At the rear end of each foot arm of a cross trainer, a stub axle carries the roller that runs on the track. Distances are from the machine's middle plane. The arm is a flat-oval steel tube, 50 mm high and 25 mm wide, centred at 150 mm, and the axle is welded into its end. The roller sits from 79 to 115 mm on two 6003 bearings (17 mm bore), whose inner rings must not creep. A loose plastic sleeve with a 17.2 mm bore fills the space from 32 to 79 mm, held by an M8 end screw and washer. A hood with a 22.4 mm hole is fixed at 121 mm by two M3 screws 38 mm apart, and a cap with an M8 screw closes the outer end at 180 mm. The roller carries 1,260 N; 8,000 axles are needed a year.

All the diameters share one axis, so the axle is turned from one S355 bar and tapped M8 at both ends. S355 also welds well to the arm.

The bearing seat is 17.01 mm, a light press fit. The 47 mm inboard of it is 16.9 mm, so the bearings slide along freely and meet a short taper before the seat. The loose sleeve turns on that same length. A 22 mm shoulder at 115 mm stops the inner ring and passes through the hood.

The weakest section is the 17 mm seat at that shoulder: 1,260 N × 18 mm = 22.7 Nm, or 47 MPa.

The boss is 56 mm across from 121 to 180 mm, so the whole 50 mm height of the tube lands on it, and its inner face has room for the hood's two M3 threads. Turning this from solid wastes steel, but saves a welded joint in the load path. The threads, and all of the axle from 32 mm to the shoulder's face at 115 mm, are masked for powder coating: a coat of only 0.06 mm would bring the 16.9 mm length to 17.02 mm, and the bearings would no longer slide along it.

The part in OpenSCAD (millimetres):

```openscad
// Roller axle. z is the distance from the machine's middle.

$fn = 96;

M8_DEPTH = 18;
ROLLER_JOURNAL = 0.01;
PITCH = [[3, 0.5], [4, 0.7], [6, 1], [8, 1.25], [10, 1.5]];
TRACK_Y = 97;
ROLLER_BOSS_D = 56;
ROLLER_BOSS_Y = [121, 180];
ROLLER_W = 36;
LIMIT_Y = 32;
HOOD_SCREWS = [[-19, 0], [19, 0]];
HOOD_THREAD = 8;
eps = 0.01;

// A blind thread, with its drilled hole three pitches deeper.
module tapped(d, way, depth) {
    pitch = lookup(d, PITCH);
    drill = d - pitch;
    deep = depth + 3 * pitch;
    rotate_extrude()
        polygon([
            [0, -way * eps],
            [d / 2, -way * eps],
            [d / 2, way * depth],
            [drill / 2, way * depth],
            [drill / 2, way * deep],
            [0, way * (deep + 0.3 * drill)],  // the drill's point
        ]);
}

inner = ROLLER_BOSS_Y[0];
outer = ROLLER_BOSS_Y[1];
roller = TRACK_Y + ROLLER_W / 2;
edge = 0.5;
journal = (17 + ROLLER_JOURNAL) / 2;

difference() {
    rotate_extrude()
        polygon([
            [0, LIMIT_Y],
            [16.9 / 2 - edge, LIMIT_Y],
            [16.9 / 2, LIMIT_Y + edge],
            [16.9 / 2, roller - ROLLER_W - 2],
            [journal, roller - ROLLER_W],  // leads the bearings on
            [journal, roller],
            [22 / 2, roller],
            [22 / 2, inner],
            [ROLLER_BOSS_D / 2, inner],
            [ROLLER_BOSS_D / 2, outer - edge],
            [ROLLER_BOSS_D / 2 - edge, outer],
            [0, outer],
        ]);
    translate([0, 0, LIMIT_Y]) tapped(8, 1, M8_DEPTH);
    translate([0, 0, outer]) tapped(8, -1, M8_DEPTH);
    for (p = HOOD_SCREWS)
        translate([p[0], p[1], inner]) tapped(3, 1, HOOD_THREAD);
}
```
